Body of a lathe turret tool holder, 2,000 a year, no budget for dies. Datum: the turret flat's front edge, on centre; x across, y back, z up.
- Turret: ground flat and front face; M12 screws at x ±41.5, y 21 and 68; pin 20 h6, 5 high, at y 47.
- Tool: hardened 40 h6 shank along y at z 33.5, within 0.05, often changed.
- Two M14 × 2 bolts, 30 kN each, press its flat from either side at y 6 and 53.
- Coolant, 14 bar: ports at x ±32.5, y 45.5, with 16 × 2 O-rings.
- It feeds two swivelling 15 mm jet balls at x ±28.25, y −1, z 11. M6 × 12 countersunk screws at x ±40.5, z 11, head tops at y −5.5, lock them.
- Loads: 3,000 N across at y −166; 4,000 N backward.
- Room: x ±60, y −10 to 90, z up to 75.

Without dies, the body is milled from pre-hardened 42CrMo4 bar. The bore is induction hardened against shank wear. Bore, base, the lip's rear face and pin pocket are ground last, because they set the tool's position.

A lip on the turret's front face squares the bore and takes the 4,000 N. The pocket is 20 H7 wide but 24 long, so the pin locates only sideways. Two bore lands lie opposite the bolts, with a relief between them that needs no grinding. Both walls are tapped for either hand.

The 21 counterbores reach 104 across, hence a width of 106. Each 7 mm coolant drilling runs from a ball socket straight back to its inlet, needs no plug, and leaves 3.0 of steel to the mounting hole. The ball seats on a 30 degree cone, and the lock screw's recess cuts into the socket so that its head can reach the ball.

The thinnest loaded wall is the 1.25 of steel between each clamp thread and the mounting hole behind it.

The part in CadQuery (millimetres):

```python
"""Body. Origin in the middle of the front face's lower edge, y back, z up: the brief's datum lies at y 6, z 5."""

from math import copysign, cos, radians, sin, tan
import cadquery as cq

WIDTH, LENGTH, HEIGHT, TOP_W, SLOPE = 106, 85.5, 72, 31, 30
EDGE, BREAK = 0.7, 0.4  # chamfers of the body, and of its counterbores and lock screw recesses
BORE_D, BORE_Z = 40, 38.5  # 40 H7 (ISO 286), for round shanks and sleeves 40 h6
LAND, GROOVE_W, REAR_LAND = 18, 3, 50  # a groove at LAND from each end; the rear land begins at REAR_LAND, ahead of the rear bolt
RELIEF_D, GROOVE_D, RAMP = 41, 42.5, 14  # the relief rises to the rear land at RAMP degrees
MOUNT_X, MOUNT_Y, CLAMP_Y, ROW_PITCH = 41.5, 27, 12, 47
MOUNT_D, CBORE_D, CBORE_Z = 13.5, 21, 46  # for the turret's ISO 4762 M12 screws
NOZZLE_X, NOZZLE_Z, SOCKET_D, SOCKET_EDGE = 56.5 / 2, 16, 15.1, 1.2
LOCK_X, RECESS_D = 40.5, 12.2  # the recess backs the screw's head against the ball's side thrust
LIP_H, LIP_T, ROOT_W, ROOT_DEPTH, ROOT_R = 5, 6, 3, 1, 0.5  # lip against the turret's face, and the groove in the base behind it
POCKET_W, POCKET_L, POCKET_DEPTH, POCKET_Y = 20, 24, 6, 53  # 20 H7 wide, for the turret's locating pin 20 h6
INLET_X, INLET_Y, INLET_D, INLET_DEPTH = 32.5, 51.5, 14, 12  # coolant from the turret
GLAND_D = 19.8
GLAND_DEPTH = 1.5
WAY_D, WAY_DEPTH, DRILL_POINT = 7, 49, 140  # from each socket back to its inlet
BALL_Y, SEAT_ANGLE = 5, 30  # depth of the ball's centre, and the cone that it seals on
CHAMBER_D, CHAMBER_DEPTH = 13.5, 12  # behind the seat: it feeds the ball at every aim
RECESS_DEPTH, LOCK_TAP, LOCK_DRILL = 1.5, 15, 17  # the head meets the ball 0.7 before its countersink
BOLT_D = 14
BALL_D = 15
LOCK_D = 6
LOCK_PITCH = 1
SHOULDER_Z = HEIGHT - (WIDTH - TOP_W) / 2 * tan(radians(SLOPE))
MOUNTS = [(side * MOUNT_X, MOUNT_Y + row * ROW_PITCH) for side in (-1, 1) for row in (0, 1)]
CLAMPS = [CLAMP_Y, CLAMP_Y + ROW_PITCH]
SEAT_FROM, SEAT_TO = (BALL_Y + BALL_D / 2 / sin(radians(SEAT_ANGLE / 2)) - d / 2 / tan(radians(SEAT_ANGLE / 2)) for d in (SOCKET_D, CHAMBER_D))
GROOVES = [LAND, LENGTH - LAND - GROOVE_W]
RELIEF_TO = REAR_LAND - (RELIEF_D - BORE_D) / 2 / tan(radians(RAMP))


def turned(plane, origin, *points):
    """The solid of an (r, depth) outline, revolved about the plane's y axis."""
    return cq.Workplane(plane, origin=origin).polyline(points).close().revolve(360, (0, 0, 0), (0, 1, 0))


def blind(plane, origin, d, depth, point=DRILL_POINT):
    """A hole along the plane's y axis that ends in a cone."""
    return turned(plane, origin, (0, 0), (d / 2, 0), (d / 2, depth), (0, depth + d / 2 / tan(radians(point / 2))))


def outline(bottom):
    """The body's section above the height bottom, as (x, z)."""
    right = [(WIDTH / 2 - EDGE, bottom), (WIDTH / 2, bottom + EDGE), (WIDTH / 2, SHOULDER_Z), (TOP_W / 2, HEIGHT)]
    return right + [(-x, z) for x, z in reversed(right)]


body = cq.Workplane("XZ").polyline(outline(LIP_H)).close().extrude(-LENGTH)
body = body.union(cq.Workplane("XZ").polyline(outline(0)).close().extrude(-LIP_T))
# Both ends, and the lip's lower edges
body = body.edges("<Y or >Y or (<Z and |X)").chamfer(EDGE)
root = cq.Workplane("XY").box(WIDTH, ROOT_W, 2 * ROOT_DEPTH).edges("|X").fillet(ROOT_R)
body = body.cut(root.translate((0, LIP_T + ROOT_W / 2, LIP_H)))

# Bore: a land opposite each bolt, a relief between them, two grooves
r, relief = BORE_D / 2, RELIEF_D / 2
wall = [(0, 0), (r + EDGE, 0), (r, EDGE), (r, LAND), (relief, LAND), (relief, RELIEF_TO), (r, REAR_LAND), (r, LENGTH - EDGE), (r + EDGE, LENGTH), (0, LENGTH)]
body = body.cut(turned("XY", (0, 0, BORE_Z), *wall))
for y in GROOVES:
    body = body.cut(cq.Workplane("XZ", origin=(0, y, BORE_Z)).circle(GROOVE_D / 2).extrude(-GROOVE_W))

# Clamp threads in both walls, so that the bolts can change sides
for y in CLAMPS:
    body = body.cut(cq.Workplane("YZ", origin=(0, y, BORE_Z)).circle(BOLT_D / 2).extrude(WIDTH / 2, both=True))

# Mounting holes and pin pocket
body = (
    body.copyWorkplane(cq.Workplane("XY", origin=(0, 0, HEIGHT)))
    .pushPoints(MOUNTS)
    .cboreHole(MOUNT_D, CBORE_D, HEIGHT - CBORE_Z)
)
for x, y in MOUNTS:
    mouth = (
        cq.Workplane("XY", origin=(x, y, SHOULDER_Z + (WIDTH / 2 - MOUNT_X) * tan(radians(SLOPE))))
        .transformed(rotate=(0, copysign(SLOPE, x), 0))
        .workplane(offset=BREAK)
        .ellipse(CBORE_D / 2 / cos(radians(SLOPE)) + 2 * BREAK, CBORE_D / 2 + 2 * BREAK)
        .workplane(offset=-4 * BREAK)
        .ellipse(CBORE_D / 2 / cos(radians(SLOPE)) - 2 * BREAK, CBORE_D / 2 - 2 * BREAK)
        .loft()
    )
    body = body.cut(mouth)
for grow, deep, taper in ((0, POCKET_DEPTH, 0), (2 * EDGE, EDGE, 45)):
    pocket = cq.Workplane("XY", origin=(0, POCKET_Y, LIP_H)).slot2D(POCKET_L + grow, POCKET_W + grow, 90)
    body = body.cut(pocket.extrude(deep, taper=taper))

# Coolant inlets with their glands, ways, ball sockets, lock screw holes
socket = [(0, 0), (SOCKET_D / 2 + SOCKET_EDGE, 0), (SOCKET_D / 2, SOCKET_EDGE), (SOCKET_D / 2, SEAT_FROM), (CHAMBER_D / 2, SEAT_TO), (0, SEAT_TO)]
recess = [(0, 0), (RECESS_D / 2 + BREAK, 0), (RECESS_D / 2, BREAK), (RECESS_D / 2, RECESS_DEPTH), (0, RECESS_DEPTH + RECESS_D / 2)]
for side in (-1, 1):
    inlet = (side * INLET_X, INLET_Y, LIP_H)
    body = body.cut(blind("XZ", inlet, INLET_D, INLET_DEPTH))
    body = body.cut(cq.Workplane("XY", origin=inlet).circle(GLAND_D / 2).extrude(GLAND_DEPTH))

    nozzle = (side * NOZZLE_X, 0, NOZZLE_Z)
    body = body.cut(blind("XY", nozzle, WAY_D, WAY_DEPTH))
    body = body.cut(blind("XY", nozzle, CHAMBER_D, CHAMBER_DEPTH))
    body = body.cut(turned("XY", nozzle, *socket))

    lock = (side * LOCK_X, 0, NOZZLE_Z)
    body = body.cut(blind("XY", lock, LOCK_D - LOCK_PITCH, LOCK_DRILL))
    body = body.cut(turned("XY", lock, *recess))
    body = body.cut(cq.Workplane("XZ", origin=lock).circle(LOCK_D / 2).extrude(-LOCK_TAP))

result = body
```
